Pressing this button on a toy robot's chest starts a voice recording, and the robot may also fall on it. Taking heights from the face of the circuit board behind, a small switch with a 2 mm plunger stands 1.5 mm high and clicks within 0.25 mm, while the chest has a 14 mm round hole whose inner rim lies at 3.5 mm; the button should end between 11 and 13 mm to be found by touch, must stay in when pulled, and must not let a blow reach the switch. We need 100,000 a year.

The switch allows 0.25 mm, and a fall would press much further. So the cap has a skirt that ends 0.7 mm above the board: the switch clicks first, then the skirt lands and takes the blow.

A stiff stem alone would spoil this. The plunger is on its stop at 0.25 mm, so with a skirt that landed even 0.1 mm later the stem would pass the blow to the switch, and a skirt that landed sooner might keep it from clicking. So the stem ends 1 mm above the plunger and carries a self-adhesive pad of soft rubber, 2.6 mm across, 1 mm thick and about 50 Shore A. At a usual click force of some 2 N the pad gives less than 0.2 mm, so the switch clicks after about 0.4 mm; when the skirt lands, the pad is squeezed by 0.7 - 0.25 = 0.45 mm and presses the plunger with only some 10 N, about as a firm finger does.

The rest is a hollow cap, 13.6 mm across, with 0.2 mm of play all round in the hole. A flange of 16.6 mm lies behind the rim, 0.3 mm below it, and keeps the cap in. A central stem, 2.6 mm at its tip, rests through its pad on the plunger, whose own spring returns the button.

The top is slightly domed at 11.8 mm and has one shallow ring in it. Polycarbonate gives an amber, tough cap. It is injection moulded in a plain two-part tool, since every feature lies along the button's axis.

The part in OpenSCAD (millimetres):

```openscad
// Record button. z points out of the chest; the circuit board's face lies at z = 22.8.

$fn = 96;

RIB = 1.2;
RECORD_D = 13.6;
RECORD_SEAT = 26.3;
RECORD_TOP = 34.6;
BUTTON_PLAY = 0.3;      // a cap's free stroke
BUTTON_TRAVEL = 0.25;   // and its switch's
BOARD = 1.6;
MAIN_BOARD_Z = 21.2;
TACT_HIGH = 1.5;
PAD = 1.0;              // thickness of the soft rubber pad stuck on the stem's tip
PAD_SQUEEZE = 0.45;     // how far it is squeezed when the skirt lands
CAP_STOP = BUTTON_TRAVEL + PAD_SQUEEZE;

function unit(v) = v / norm(v);

// Points of an arc of radius r that rounds the corner p between a and b.
function rounded(a, p, b, r, steps = 16) =
    let (
        u = unit(p - a),
        v = unit(b - p),
        bend = atan2(u.x * v.y - u.y * v.x, u * v),
        centre = p + unit(v - u) * r / cos(bend / 2),
        first = p - u * r * tan(abs(bend) / 2) - centre,
        start = atan2(first.y, first.x)
    )
    [for (i = [0 : steps])
        let (t = start + bend * i / steps)
        centre + r * [cos(t), sin(t)]];

// Half section of a hollow cap whose flange lies behind the chest,
// with a stem that presses its switch through a pad.
module button(d, seat, top) {
    r = d / 2;
    dome = d / 8;
    tip = MAIN_BOARD_Z + BOARD + TACT_HIGH + PAD;
    flange_top = seat - BUTTON_PLAY;
    flange = seat - BUTTON_PLAY - RIB;

    crown = [0, top];
    shoulder = [r * 0.5, top - dome / 4];
    rim = [r - 0.15, top - dome];
    base = [r, flange_top];

    polygon(concat(
        [crown],
        rounded(crown, shoulder, rim, r),
        rounded(shoulder, rim, base, 1),
        [
            base,
            [r + 1.5, flange_top],
            [r + 1.5, flange],
            [r - 1.4, flange],
            [r - 1.6, top - dome - 1.4],
            [r * 0.5, top - dome / 4 - 1.8],
            [1.7, top - 1.9],
            [1.3, tip],
            [0, tip]
        ]
    ));
}

// Half section of the groove in the cap's face.
module lens_ring(d, top) {
    r = d * 0.15;
    polygon([
        [r, top - 0.9],
        [r + 1, top - 0.9],
        [r + 1.4, top + 1],
        [r - 0.4, top + 1]
    ]);
}

// Its skirt lands on the circuit board after the switch has clicked, while the pad still gives.
module record_button() {
    r = RECORD_D / 2;
    flange = RECORD_SEAT - BUTTON_PLAY - RIB;
    foot = MAIN_BOARD_Z + BOARD + CAP_STOP;

    rotate_extrude()
        difference() {
            union() {
                button(RECORD_D, RECORD_SEAT, RECORD_TOP);
                polygon([
                    [r - 1.4, flange],
                    [r - 1.35, foot],
                    [r - 0.05, foot],
                    [r, flange]
                ]);
            }
            lens_ring(RECORD_D, RECORD_TOP);
        }
}

record_button();
```
